- Fills the gap between a drive wheel and the body's skin, and keeps dirt from the wheel out of the electronics.
- Datum: wheel axle at its mean height, on the body's outer face; depth counts inward, mm.
- Wheel: cover disc 150 across, depth 0 to 3; tyre 155 across, depth 4 to 46. Both move 7.4 up and down.
- Covers and skirt: cut out to R114. The covers curve in toward the top, where this edge lies at depth 6.5.
- Skirt's lower edge: 55.5 below the axle.
- Base plate: top 50.5 below the axle, with M4 threads 121 ahead and behind, at depth 16. Its notch is 208 wide down to depth 49.
- The wheel's rocker begins at depth 54.
- No load but knocks and thrown grit.
- 2,000 a year; both sides of the vehicle use the same part.

One moulding can be face, rim and mudguard together, and 2,000 a year pay for its tool. ABS with a 2.5 mm wall is tough enough for knocks; the bevel comes to 3.4 mm, and the guard tapers from 3 mm at its root to 2 mm at its edge.

The face has an opening of R86. The disc's radius of 75 plus 7.4 of travel leaves 3.6 mm. Outside, the arch measures R113, 1 mm inside the covers' edge, and a rim 25 mm deep hides the gap. The face is bevelled, most at the top.

Behind the opening a guard of R89 runs 46 mm deep, over the tyre's whole width, and stops 8 mm short of the rocker. Both ends finish level with the skirt.

Two feet, about 3 mm thick, lie on the base plate and take the M4 screws from above. Everything is symmetrical fore and aft, so one part serves both sides. Rim and guard are drafted along the axle, the way the mould opens, and inside corners are rounded 1.5 mm. The feet's screw holes run across that way, so the mould can't form them without side cores. They are drilled right through from below, 4.5 mm wide, in a jig after moulding; above the feet the rim bulges to within 8 mm of the drill's line, and would stop the chuck. The feet's tops slope with the draft, and a cut that began at their mean height would leave a skin of up to 0.03 mm over half of each hole; so the program begins it 3 mm higher.

The part in CadQuery (millimetres):

```python
"""Arch. Origin on the axle at the body's outer face, y up, z outward, so depth is -z. BAND_Z, FLOOR_Z and AXLE_Z are heights above the ground."""

from math import radians, tan
import cadquery as cq

BAND_Z = 22
WALL = 3
ROOT_R, SHUT_OFF = 1.5, 3  # inside corners of the mouldings, and the lean of edges at which a mould's halves shut
FLOOR_Z = 27
AXLE_Z = 77.5
ARCH_IN = 86
ARCH_OUT = 113
ARCH_BEVEL = 14
ARCH_WALL, ARCH_DEPTH, GUARD_R, GUARD_DEPTH, ARCH_SCREW = 2.5, 25, 89, 46, (121, 16)
CLEARANCE = {3: 3.4, 4: 4.5, 5: 5.5, 6: 6.6, 8: 9}


def below_arch():
    """The room under the arch's two ends, which stop level with the skirt."""
    low = BAND_Z - AXLE_Z
    section = [(-2 * ARCH_OUT, 0), (low, 0), (low + GUARD_DEPTH * tan(radians(SHUT_OFF)), -GUARD_DEPTH), (-2 * ARCH_OUT, -GUARD_DEPTH)]
    return cq.Workplane("YZ").polyline(section).close().extrude(2 * ARCH_OUT, both=True)


def mudguard():
    """The mudguard's ring, with a flange that joins it to the arch's face."""
    section = [(-2.5, 2), (5.5, 2), (5.5, ARCH_WALL), (3, ARCH_WALL), (2.5, GUARD_DEPTH), (0.5, GUARD_DEPTH), (0, ARCH_WALL), (-2.5, ARCH_WALL)]
    points = [(GUARD_R + d, -deep) for d, deep in section]
    roots = cq.selectors.BoxSelector((GUARD_R - 0.1, -ARCH_WALL - 0.1, -1), (GUARD_R + 3.1, -ARCH_WALL + 0.1, 1))
    profile = cq.Sketch().polygon(points + points[:1]).vertices(roots).fillet(ROOT_R)
    return cq.Workplane("XZ").placeSketch(profile).revolve(360, (0, 0, 0), (0, 1, 0))


def drum(wall):
    slope = tan(radians(1))
    r = ARCH_OUT - wall
    height = ARCH_DEPTH + 4
    # the bevel, widest at the top
    bevel = (
        cq.Workplane(obj=cq.Solid.makeCone(r + 2 * ARCH_DEPTH + 6, r - 2, height))
        .rotate((0, 0, 0), (0, 0, 1), -90)
        .translate((0, -ARCH_BEVEL, 2 - wall - height))
    )
    return (
        cq.Workplane("XZ")
        .polyline([(0, -wall), (r, -wall), (r + ARCH_DEPTH * slope, -wall - ARCH_DEPTH), (0, -wall - ARCH_DEPTH)])
        .close()
        .revolve(360, (0, 0, 0), (0, 1, 0))
        .intersect(bevel, clean=True)
    )


guard = mudguard()

# the outside with feet and mudguard
outside = drum(0)
foot = FLOOR_Z - AXLE_Z
for s in (-1, 1):
    outside = outside.union(
        cq.Workplane("YZ", origin=(s * 99, 0, 0))
        .polyline([(foot, -ARCH_DEPTH), (foot + WALL + 0.1, -ARCH_DEPTH), (foot + WALL - 0.1, -7), (foot + 0.2, -7)])
        .close()
        .extrude(s * 31)
    )
    roots = cq.selectors.BoxSelector((s * 99, foot - 1, -18), (s * 105, foot + WALL + 1, -14))
    outside = outside.edges(roots).fillet(ROOT_R)
outside = outside.union(guard)

# all that is hollowed out of it
hollow = (
    drum(ARCH_WALL)
    .faces("%CONE")
    .sort(lambda f: f.Area())[-1]
    .edges()
    .filter(lambda e: e.Center().z > -ARCH_DEPTH / 2)
    .fillet(ROOT_R)
    .cut(guard)
    .union(cq.Workplane("XY", origin=(0, 0, -WALL)).circle(ARCH_IN).extrude(WALL + 1))
    .union(below_arch())
)

# drilled after moulding; the cut here begins above the feet's sloping tops
screws = (
    cq.Workplane("XZ", origin=(0, foot + 2 * WALL, 0))
    .pushPoints([(-ARCH_SCREW[0], -ARCH_SCREW[1]), (ARCH_SCREW[0], -ARCH_SCREW[1])])
    .circle(CLEARANCE[4] / 2)
    .extrude(2 * WALL)
)

result = outside.cut(hollow).cut(screws)
```
